Between a gearmotor's seat and a wheel's bearing housing, a 30 mm shaft coupling turns at up to 120 rpm. Fingers and loose leads must be kept out of it.

Along the drive axis, from the seat's motor side:
- seat: 0 to 12 mm
- housing: 66 to 112 mm, with two M4 threads in its underside at 74 mm, 14 mm each side of the axis

Both blocks are 76 mm wide and reach 31.6 mm below the axis, with their lower corners cut off at 14 mm. Both hang from a plate whose underside is 35.4 mm above the axis, and which closes the top.

The guard must come off downward with the drive in place. It carries no load beyond a knock. It hangs low under a platform used on dry floors and paths, where grit is thrown at it. Four per platform make 20 a year.

Three sides are open, so a channel closes them in one piece. I cut it from 2 mm 5052 sheet by laser and fold it four times by 45 degrees, which needs no tool of its own.

It is 80 mm long. The gap is 54 mm, so it laps 10 mm over the seat and 16 mm over the housing when its holes, 8 mm from one end, meet the threads. Inside it is 77 mm wide, which leaves 0.5 mm a side to slide over the blocks. The 2 mm bends lie clear of the edges of their cut corners.

Two square folds would leave the room of those corners open at both ends of the guard: four three-cornered holes with legs of 14.5 mm, each of which lets an 8.5 mm rod through. A 6 mm motor lead or a small finger could reach the coupling that way. With two folds of 45 degrees on each side, the sheet follows the cut corners 1 mm off them, and that slit keeps both out.

At 66 mm high, the sides stop 3 mm under the plate. That gap is too small for a finger, and the guard never touches the plate before it seats. The upper corners are rounded to 4 mm. Two M4 screws from below are all that holds it. After tumbling it is powder coated black, against grit.

The part in build123d (millimetres):

```python
"""Coupling guard. A channel that closes the gap between motor seat and housing; y runs along the drive line, toward the motor.

y = 0 is the guard's middle, 42 mm from the seat's motor side; z = 0 is its underside, 33.6 mm below the axis.
HOUSING_AT and GUARD_AT count from the platform's middle, where the seat's motor side is at 168.
"""

from build123d import *

CLEARANCE = {3: 3.4, 4: 4.5, 5: 5.5, 6: 6.6, 8: 9}
BEND_R = {2: 2, 3: 4, 4: 5}  # inside radius by thickness
HOUSING_AT = 234
BLOCK_W, BLOCK_CHAMFER = 76, 14
GUARD_AT, GUARD_L, GUARD_H, GUARD_T, GUARD_CORNER, GUARD_W = 210, 80, 66, 2, 4, BLOCK_W + 1
GUARD_GAP = 1  # between the sheet and the blocks' cut corners, so that no lead or finger gets in there
GUARD_SCREWS = [(x, 8) for x in (-14, 14)]  # under the housing
GUARD_HOLES = [(x, GUARD_AT - HOUSING_AT - z) for x, z in GUARD_SCREWS]


def folded_section(points, thickness):
    """The section of a folded strip; the points are the corners of its middle line."""
    with BuildSketch() as section:
        with BuildLine():
            FilletPolyline(*points, radius=BEND_R[thickness] + thickness / 2)
        trace(line_width=thickness)
    return section.sketch


t, side = GUARD_T, (GUARD_W + GUARD_T) / 2
low = BLOCK_W / 2 - BLOCK_CHAMFER - t / 2 + 2 ** 0.5 * (GUARD_GAP + t / 2)  # half the floor's width, to the corners of the middle line
high = t / 2 + side - low  # where the 45 degree slope meets the side
section = folded_section([(-side, GUARD_H), (-side, high), (-low, t / 2), (low, t / 2), (side, high), (side, GUARD_H)], t)
with BuildPart() as guard:
    extrude(Plane.XZ * section, GUARD_L / 2, both=True)
    fillet(guard.edges().filter_by(Axis.X).group_by(Axis.Z)[-1], GUARD_CORNER)
    with Locations(*GUARD_HOLES):
        Hole(CLEARANCE[4] / 2)

result = guard.part
```
